The drive wheels of an indoor robot need tyres that grip vinyl and short carpet. The robot makes 800 wheels' worth of demand a year.
- Rolling diameter 136 mm, since speed and odometry are based on it.
- The robot's base plate passes 14 mm inside the wheel's mid-plane, and the tyre must clear it.
- The rigid nylon centre has an 88 mm rim, 23 mm wide. At its middle stands a bead 3 mm wide and 102 mm in diameter, with twelve 3 mm through holes on a 95 mm circle.
- The wheel carries 57 N at rest and 78 N in braking.
- It pushes with 14 N when driving. Torque peaks at 2.6 N m in sudden reversal.
- The tyre may never creep round the centre, as the robot measures its path by wheel turns.
- No air to keep up.

A tyre that may not creep is best moulded straight onto its centre. Natural rubber fills the space round the bead and runs through its twelve holes. At the 2.6 N m peak these plugs share 55 N, under 5 N each, even with no bond at all.

The tyre is solid, 24 mm thick over the rim and 24 wide, which leaves 2 mm to the base plate. Driving needs a grip of only 14 / 57 = 0.25, so soft rubber on a dry floor has plenty in hand.

The tread is five staggered rows of 72 shallow pits, each 3.4 x 2.6 mm and 1 mm deep. They break up the surface but leave about two thirds of it in contact, so the wheel rolls evenly. Mould segments that pull outward form them. Pits away from a segment's middle lie at an angle to the pull, so their sides slope 30 degrees to come free. The shoulders are rounded to 2 mm.

CAD program (build123d, mm):

```python
"""Tyre."""

import math
from build123d import *

WHEEL_D = 136
WHEEL_WIDTH = 24
TREAD_ROWS, TREAD_PITS, TREAD_PITCH, PIT, PIT_DEPTH, PIT_DRAFT, SHOULDER_R = 5, 72, 4, (3.4, 2.6), 1, 30, 2
RIM_D = 88
RIM_WIDTH = 23
DRAFT = 1
BEAD_D, BEAD_WIDTH, BEAD_HOLE, BEAD_HOLES = 102, 3, 3, 12  # keys the tyre to the rim

lean = math.tan(math.radians(DRAFT))
seat = [(RIM_D / 2, WHEEL_WIDTH / 2), (RIM_D / 2, RIM_WIDTH / 2), (RIM_D / 2 + lean * RIM_WIDTH / 2, BEAD_WIDTH / 2), (BEAD_D / 2 - 0.1, BEAD_WIDTH / 2)]
with BuildPart() as pit:
    with BuildSketch(Plane.YZ.offset(WHEEL_D / 2 - PIT_DEPTH)):
        Rectangle(*[side - 2 * PIT_DEPTH * math.tan(math.radians(PIT_DRAFT)) for side in PIT])
    extrude(amount=PIT_DEPTH + 0.1, taper=-PIT_DRAFT)
with BuildPart() as tyre:
    with BuildSketch(Plane.XZ) as section:
        Polygon(*seat, (BEAD_D / 2, 0), *[(r, -z) for r, z in seat[::-1]], (WHEEL_D / 2, -WHEEL_WIDTH / 2), (WHEEL_D / 2, WHEEL_WIDTH / 2), align=None)
        fillet(section.vertices().group_by(Axis.X)[-1], SHOULDER_R)
    revolve(axis=Axis.Z)
    with PolarLocations((RIM_D + BEAD_D) / 4, BEAD_HOLES, 15):  # rubber that runs through the bead's holes
        Cylinder(BEAD_HOLE / 2, BEAD_WIDTH)
    with Locations(*[Location((0, 0, (row - (TREAD_ROWS - 1) / 2) * TREAD_PITCH), (0, 0, (k + 0.25 + row % 2 / 2) * 360 / TREAD_PITS))
                     for row in range(TREAD_ROWS) for k in range(TREAD_PITS)]):
        add(pit.part, mode=Mode.SUBTRACT)

result = tyre.part
```
